- Job: top half of a floating quadcopter's hull; carries four motors and a battery hatch. 3,000 a year.
- Datum: centre of the seam plane, z up, nose to -x; r runs along arms at 45°.
- Lower half: pods R28 at r 240, R180 flanks 99 from the centre, R10 necks. Its groove, 2.6 x 2.5 deep, runs 2.3 inside the outline and holds a 2 mm high cord. 2.2 mm screws enter 6.5 deep, 9 inside the outline, at 0, ±20, ±38° on flanks, 0, ±120° on pods.
- Motors at r 240, z 17: flange 25 across, 9.6 bore, four M3 on a 19 circle, screwed from inside, with an O-ring under each screw's head, through a 29 mm plate with a 25 x 1.5 O-ring. 17 N up each.
- Motor leads: grommet for a 10.4 x 5.4 slot in a 3.9 wall, r 206.
- Hatch: 163 x 101, underside R335.7 with its crest at z 46.9, lip 145.8 x 73.8 with a 3 mm foam gasket round it, 4.6 wide and squeezed 0.9; M3 at (±75, ±43.5), (0, ±45.5).
- Rocker: 28 x 22 body, 36 x 31 bezel on a 2 mm foam gasket, 2 mm panel, at y -67.5, z 41.3, tilted 19°.
- Water 1 m deep.

Every opening here faces rain or waves, so I keep them few and give each a flat or arched seat of its own. The shell is moulded ABS, 2 mm thick, parted at the seam.

Under each motor the pod stays closed but for four screw holes. It is 3.8 mm thick round the screws, with a 9.5 mm pilot on top to centre the motor. A groove 1.15 mm deep underneath squeezes the 1.5 mm O-ring by 23 per cent, outside the screw circle.

A 0.9 mm tongue at the seam leaves the cord 1.6 mm. The seam bosses are blind, so their screws don't reach the top skin.

The hatch seat is arched with the hatch. Its six inserts sit in blind bosses outside the opening. A lug reaches 7.5 mm into the opening from the right, so that a hatch with a matching notch fits only one way.

The rocker's hole is 28.2 x 22.2 mm and stands square to its tilted pad, which lets its catches grip evenly.

CAD program (build123d, mm):

```python
"""Upper shell."""

import math
from bisect import bisect
from functools import cache
from build123d import *

ARM = 240
ARMS = {"front left": 225, "rear left": 315, "rear right": 45, "front right": 135}
WAIST, SIDE_R, POD_R, NECK_R = 99, 180, 28, 10
BELT_H, BELT_OUT, BELT_EDGE = 4, 2.5, 1.2
WALL, INNER_RIM = 2, 4.6
DRAFT = 1
UPPER_ROWS = [(0, 49, 0.68, 0.68), (45, 46, 0.66, 0.64), (90, 38.8, 0.64, 0.58), (125, 32, 0.65, 0.55), (160, 25.5, 0.68, 0.56), (195, 20, 0.73, 0.6), (220, 17, 0.8, 0.7), (ARM, 16.7, 0.87, 0.88)]
FAN_END, RIBS = 170, 6  # the skin's section curves fan out from the middle, and stand square to the arm from FAN_END on
SEAL_IN = 2.3
TONGUE_W = 1.8
TONGUE_H = 0.9
SEAM_SCREW_IN = 9
SEAM_SCREW_ANGLES = (0, 20, 38)
POD_SCREW_ANGLES = (-120, 0, 120)
PILOT = 1.8
BOSS_D = 6.2
RIB = 1.2
INSERT_D = 4
INSERT_HOLE = 6.5
INSERT_BOSS = 8
CLEAR_3 = 3.4
ARM_RIBS, ARM_RIB_H, ARM_RIB_L = (96, 160, 195), 5, 70  # cross ribs in each arm
POD_TOP = 17
POD_CEILING, POD_SEAT_D = 13.2, 32.4
POD_PILOT_D, POD_PILOT_H = 9.5, 1  # centres the motor on a pod that is closed under it
POD_RING_D, POD_RING_CORD, POD_GROOVE_W, POD_GROOVE_H = 25, 1.5, 2, 1.15  # O-ring 25 x 1.5
LEAD_AT, LEAD_PAD_TOP, LEAD_PAD_UNDER = 206, 18.8, 14.9
GROMMET_L, GROMMET_W, GROMMET_LIP = 10.4, 5.4, 0.9
DIMPLES = [(189, 6, tuple(ARMS)), (172, 4, ("rear left", "rear right"))]  # distance from the middle, diameter, arms
HATCH_L, HATCH_W, HATCH_R, HATCH_T, HATCH_TOP, ARCH_R = 163, 101, 7, 2.2, 51.2, 340
GASKET_T = 3
GASKET_SQUEEZE = 0.9
SEAT_DROP = HATCH_T + GASKET_T - GASKET_SQUEEZE
OPENING_L = 146
OPENING_W = 74
OPENING_R = 8
LUG_L = 14
LUG_REACH = 7.5
HATCH_SCREWS = [(x, side * y) for x, y in ((-75, 43.5), (0, 45.5), (75, 43.5)) for side in (-1, 1)]
SWITCH_Y, SWITCH_Z, SWITCH_TILT = -67.5, 41.3, 19
BEZEL_L = 36
BEZEL_W = 31
CUTOUT_L, CUTOUT_W, CUTOUT_PLAY = 28, 22, 0.2  # KCD4 rocker
FLANGE_D = 25
MOTOR_PCD = 19


def polar(radius, angle):
    return Vector(radius * math.cos(math.radians(angle)), radius * math.sin(math.radians(angle)))


def between(rows, x):
    """The row at x, on cubic splines through the given rows that leave both ends level."""
    k = min(max(bisect([r[0] for r in rows], x) - 1, 0), len(rows) - 2)
    spans = [b[0] - a[0] for a, b in zip(rows, rows[1:])]
    t, row = (x - rows[k][0]) / spans[k], []
    for values in list(zip(*rows))[1:]:
        rates, slopes = [(b - a) / h for a, b, h in zip(values, values[1:], spans)], [0] * len(rows)
        for i in [*range(1, len(spans))] * 12:
            slopes[i] = (spans[i] * (3 * rates[i - 1] - slopes[i - 1]) + spans[i - 1] * (3 * rates[i] - slopes[i + 1])) / (2 * (spans[i - 1] + spans[i]))
        row.append(values[k] + spans[k] * t * (t * (3 - 2 * t) * rates[k] + (1 - t) ** 2 * slopes[k] + t * (t - 1) * slopes[k + 1]))
    return row


def turned(*profile):
    """A solid of revolution about z, from (radius, z) corners."""
    return Solid.revolve(Face(Wire.make_polygon([(r, 0, z) for r, z in profile])), 360, Axis.Z)


def post(d, z0, z1, at=(0, 0), draft=0.5):
    """A round boss or hole, d across at z0, that widens toward z1 by its draft."""
    grown = d / 2 + abs(z1 - z0) * math.tan(math.radians(draft))
    return turned((0, z0), (d / 2, z0), (grown, z1), (0, z1)).moved(Pos(*tuple(at)[:2]))


def pad(length, width, corner, z0, z1, at=(0, 0), draft=DRAFT):
    """A rounded block, of that size at z0, that widens toward z1 by its draft."""
    with BuildPart() as block:
        with BuildSketch(Plane(origin=(*tuple(at)[:2], z0))):
            RectangleRounded(length, width, corner) if corner else Rectangle(length, width)
        extrude(amount=abs(z1 - z0), dir=(0, 0, math.copysign(1, z1 - z0)), taper=-draft)
    return block.part.solid()


def four(*solids):
    """Features drawn on an arm along +x, repeated on the four arms."""
    return [s.rotate(Axis.Z, angle) for angle in ARMS.values() for s in solids]


SIDE_CENTRE = polar(WAIST + SIDE_R, 45)
POD_CENTRE = Vector(ARM, 0)


def rim(inset):
    """An eighth of the seam's outline, from the waist to the side of the pod on +x: flank, neck and pod."""
    reach, near, far = (POD_CENTRE - SIDE_CENTRE).length, SIDE_R - NECK_R, POD_R + NECK_R
    turn = math.degrees(math.acos((reach**2 + near**2 - far**2) / (2 * reach * near)))
    neck = SIDE_CENTRE + (POD_CENTRE - SIDE_CENTRE).normalized().rotate(Axis.Z, -turn) * near
    flank_end = SIDE_CENTRE + (neck - SIDE_CENTRE).normalized() * (SIDE_R + inset)
    neck_end = POD_CENTRE + (neck - POD_CENTRE).normalized() * (POD_R - inset)
    flank = Edge.make_tangent_arc(polar(WAIST - inset, 45), (1, -1, 0), flank_end)
    throat = Edge.make_tangent_arc(flank_end, flank % 1, neck_end)
    return [flank, throat, Edge.make_tangent_arc(neck_end, throat % 1, (ARM, POD_R - inset, 0))]


@cache
def outline(inset):
    """The whole outline at the seam, that far inside the belt."""
    flank, throat, pod = rim(inset)
    other_end = flank @ 1
    side = Edge.make_three_point_arc(other_end, flank @ 0, (other_end.Y, other_end.X, 0))
    nose = Edge.make_three_point_arc(pod @ 0, (ARM + POD_R - inset, 0, 0), ((pod @ 0).X, -(pod @ 0).Y, 0))
    return Face(Wire(four(side, throat, nose, throat.mirror(Plane.XZ))))


def band(inset, width, z0, z1):
    """A strip that follows the outline."""
    return Solid.extrude((outline(inset - width / 2) - outline(inset + width / 2)).face().moved(Pos(0, 0, z0)), (0, 0, z1 - z0))


def rib(rows, path, at, side, base, less):
    """The four poles of the curve that runs from the seam, that far along its path, up to the arm's ridge."""
    foot = path @ at
    fan = min((foot.X - (path @ 0).X) / (FAN_END - (path @ 0).X), 1)
    r = foot.X * fan**2 * (3 - 2 * fan)
    height, flank, shoulder = between(rows, r)
    slope = (between(rows, r + 0.01)[0] - between(rows, abs(r - 0.01))[0]) / 0.02
    ridge, inward, rise = Vector(r, 0, side * (height - less)), Vector(r - foot.X, -foot.Y, 0), flank * (height - less)
    knee = foot + inward.normalized() * rise * math.tan(math.radians(2 * DRAFT)) + Vector(0, 0, side * rise)
    return [foot + Vector(0, 0, side * base), knee, ridge - inward * shoulder - Vector(0, 0, side * slope * inward.X * shoulder), ridge]


def dome(rows, side, inside=False):
    """The skin of a half shell, or the room under it: patches that run tangent from rib to rib, mirrored about each arm and closed by round pods."""
    edges, base, less = (rim(INNER_RIM), -0.5, WALL) if inside else (rim(BELT_OUT), 0.5, 0)
    path = Wire(edges)
    flank, throat = (e.length / path.length for e in edges[:2])
    stations, step, patches = [flank * k / RIBS for k in range(RIBS + 1)] + [flank + throat, 1], 0.0001, []
    for a, b in zip(stations, stations[1:]):
        first, near, far, last = (rib(rows, path, at, side, base, less) for at in (a, a + step, b - step, b))
        third = (b - a) / 3 / step
        patches.append(Face.make_bezier_surface([first, [p + (q - p) * third for p, q in zip(first, near)], [p + (q - p) * third for p, q in zip(last, far)], last]))
    pod = Face.revolve(Edge.make_bezier(*last), 180, Axis((ARM, 0, 0), (0, 0, -1)))
    faces = four(*patches, *(p.mirror(Plane.XZ) for p in patches), pod)
    floor = Face(Wire([e for f in faces for e in f.edges() if e.length > 1 and abs((e @ 0.5).Z - side * base) < 0.001]))
    return Solid(Shell([*faces, floor])).fix()


def belt(side):
    with BuildPart() as strip:
        extrude(outline(0), BELT_H, dir=(0, 0, side), taper=DRAFT)
        fillet(strip.faces().sort_by(Axis.Z)[-1 if side > 0 else 0].edges(), BELT_EDGE)
    return strip.part


@cache
def arch(drop):
    """All that lies under the hatch's arch, lowered by drop."""
    return Solid.make_cylinder(ARCH_R - drop, 4 * HATCH_W, Plane(origin=(0, -2 * HATCH_W, HATCH_TOP - ARCH_R), x_dir=(0, 0, -1), z_dir=(0, 1, 0)))


def arch_z(x, drop=0):
    return HATCH_TOP - ARCH_R + math.sqrt((ARCH_R - drop) ** 2 - x * x)


def seam_screws():
    """On one arm: each screw's place, and the way from it to the nearest wall."""
    spots = [(SIDE_CENTRE + polar(SIDE_R + SEAM_SCREW_IN, 225 + a), 45 + a) for a in SEAM_SCREW_ANGLES]
    return [*spots, *((Vector(p.X, -p.Y), -way) for p, way in spots[1:]), *((POD_CENTRE + polar(POD_R - SEAM_SCREW_IN, a), a) for a in POD_SCREW_ANGLES)]


def pilot(z0, z1, at):
    """The tapered hole for a tapping screw, from its mouth at z0."""
    return post(PILOT + 0.1, z0, z1, at, -0.52)


def tied_boss(d, at, way, z1):
    """A screw boss that stands on the seam, with its rib to the wall."""
    tie = pad(SEAM_SCREW_IN - 3, RIB, 0, math.copysign(0.6, z1), z1, ((SEAM_SCREW_IN - 3) / 2, 0), 0.5)
    return post(d, 0, z1).fuse(tie).rotate(Axis.Z, way).moved(Pos(at))


def cross_ribs(rows, side):
    """Low ribs across the hollow of each arm; the leads run clear of them."""
    edges = [(r, between(rows, r)[0] - WALL - ARM_RIB_H) for r in ARM_RIBS]
    return four(*(pad(RIB - 0.1, ARM_RIB_L, 0, side * z, side * (z + 2 * ARM_RIB_H), (r, 0), 0.6) for r, z in edges))


def grommet_shape(grow, z0, z1, at=(0, 0), draft=DRAFT):
    return pad(GROMMET_W + 2 * grow, GROMMET_L + 2 * grow, GROMMET_W / 2 + grow - 0.4, z0, z1, at, draft)


def insert_top(x):
    return arch_z(abs(x) + INSERT_D / 2, SEAT_DROP) - 0.1


SWITCH_SEAT = Location((0, SWITCH_Y, SWITCH_Z), (SWITCH_TILT, 0, 0))


def under_switch(drop):
    return Solid.make_box(100, 100, 60).moved(SWITCH_SEAT * Pos(-50, -50, -60 - drop))


def switch_cutout():
    """The hole for the rocker, square to its seat."""
    return pad(CUTOUT_L + CUTOUT_PLAY, CUTOUT_W + CUTOUT_PLAY, 0, 1, -WALL - 1, draft=0).moved(SWITCH_SEAT)


def hatch_lug(grow, z0, z1):
    """The lug that stands into the opening from its right side."""
    return pad(LUG_L + 2 * grow, 2 * (LUG_REACH + grow), 3, z0, z1, (0, OPENING_W / 2))


@cache
def upper_outside():
    across = math.cos(math.radians(SWITCH_TILT))
    with BuildPart() as shell:
        add(dome(UPPER_ROWS, 1))
        add(belt(1))
        add(band(SEAL_IN, TONGUE_W, -TONGUE_H, 0))
        # Hatch collar and switch pad, both under the arch of the seat
        add(pad(HATCH_L + 1, HATCH_W + 1, HATCH_R + 0.5, HATCH_TOP, 20))
        add(pad(BEZEL_L + 1, BEZEL_W * across + 4, 2.5, HATCH_TOP, 20, (0, SWITCH_Y + 1.5)) & under_switch(0))
        add(pad(HATCH_L + 8, HATCH_W + 12, HATCH_R, 20, 60, draft=0) - arch(SEAT_DROP), mode=Mode.SUBTRACT)
        add([post(INSERT_D, insert_top(x) - INSERT_HOLE, 60, (x, y), 0) for x, y in HATCH_SCREWS], mode=Mode.SUBTRACT)
        # Motor pads with their pilots, pads for the leads, and the dimples on the arms
        add(four(post(FLANGE_D, POD_TOP, POD_TOP - 3, POD_CENTRE, 20), grommet_shape(GROMMET_LIP, LEAD_PAD_TOP, LEAD_PAD_UNDER, (LEAD_AT, 0), 20)))
        pilot_r, pilot_top = POD_PILOT_D / 2, POD_TOP + POD_PILOT_H
        add(four(turned((0, POD_TOP), (pilot_r, POD_TOP), (pilot_r, pilot_top - 0.3), (pilot_r - 0.3, pilot_top), (0, pilot_top)).moved(Pos(POD_CENTRE))))
        for r, d, names in DIMPLES:
            z = between(UPPER_ROWS, r)[0]
            add([post(d - 1, z - 0.6, z + 2, polar(r, ARMS[name]), 35) for name in names], mode=Mode.SUBTRACT)
    return shell.part


@cache
def upper_room():
    across = math.cos(math.radians(SWITCH_TILT))
    with BuildPart() as room:
        add(dome(UPPER_ROWS, 1, inside=True))
        # Undersides of the hatch seat and of the switch pad
        add(pad(HATCH_L - 3, HATCH_W - 3, HATCH_R - 1.5, HATCH_TOP, 20))
        add(pad(HATCH_L + 8, HATCH_W + 2, HATCH_R, 20, 60, draft=0) - arch(SEAT_DROP + WALL), mode=Mode.SUBTRACT)
        add(pad(BEZEL_L - 3, BEZEL_W * across - 2.6, 1, HATCH_TOP, 20, (0, SWITCH_Y + 0.4)) & under_switch(WALL))
        add(pad(OPENING_L, OPENING_W, OPENING_R, HATCH_TOP, 20) - hatch_lug(0, 40, HATCH_TOP + 1))
        add(switch_cutout())
        add([post(INSERT_BOSS, insert_top(x) - INSERT_HOLE - 1.5, 60, (x, y)) for x, y in HATCH_SCREWS], mode=Mode.SUBTRACT)
        # Seats for backing plates, each with a groove round its screws, and for grommets
        add(four(post(POD_SEAT_D, POD_CEILING, POD_TOP + 2, POD_CENTRE, 0), grommet_shape(1.5, LEAD_PAD_UNDER, POD_TOP + 3, (LEAD_AT, 0))), mode=Mode.SUBTRACT)
        inner, outer = ((POD_RING_D + POD_RING_CORD + way * POD_GROOVE_W) / 2 for way in (-1, 1))
        groove = turned((inner, POD_CEILING - 1), (outer, POD_CEILING - 1), (outer, POD_CEILING + POD_GROOVE_H), (inner, POD_CEILING + POD_GROOVE_H))
        add(four(groove.moved(Pos(POD_CENTRE)), grommet_shape(0, POD_TOP + 4, 10, (LEAD_AT, 0), 0)))
        add(four(post(POD_PILOT_D - 2.5, POD_TOP + POD_PILOT_H - WALL - 0.6, 10, POD_CENTRE, 10), *(post(CLEAR_3, POD_TOP + 1, 10, POD_CENTRE + polar(MOTOR_PCD / 2, a), 0) for a in range(45, 360, 90))))
        # Ribs, and the seam bosses, cored down to the skin
        add(cross_ribs(UPPER_ROWS, 1), mode=Mode.SUBTRACT)
        add(four(*(tied_boss(BOSS_D, at, way, 30) - pilot(-0.2, 31, at) for at, way in seam_screws())), mode=Mode.SUBTRACT)
    return room.part


with BuildPart() as shell:
    add(upper_outside())
    add(upper_room(), mode=Mode.SUBTRACT)

result = shell.part
```
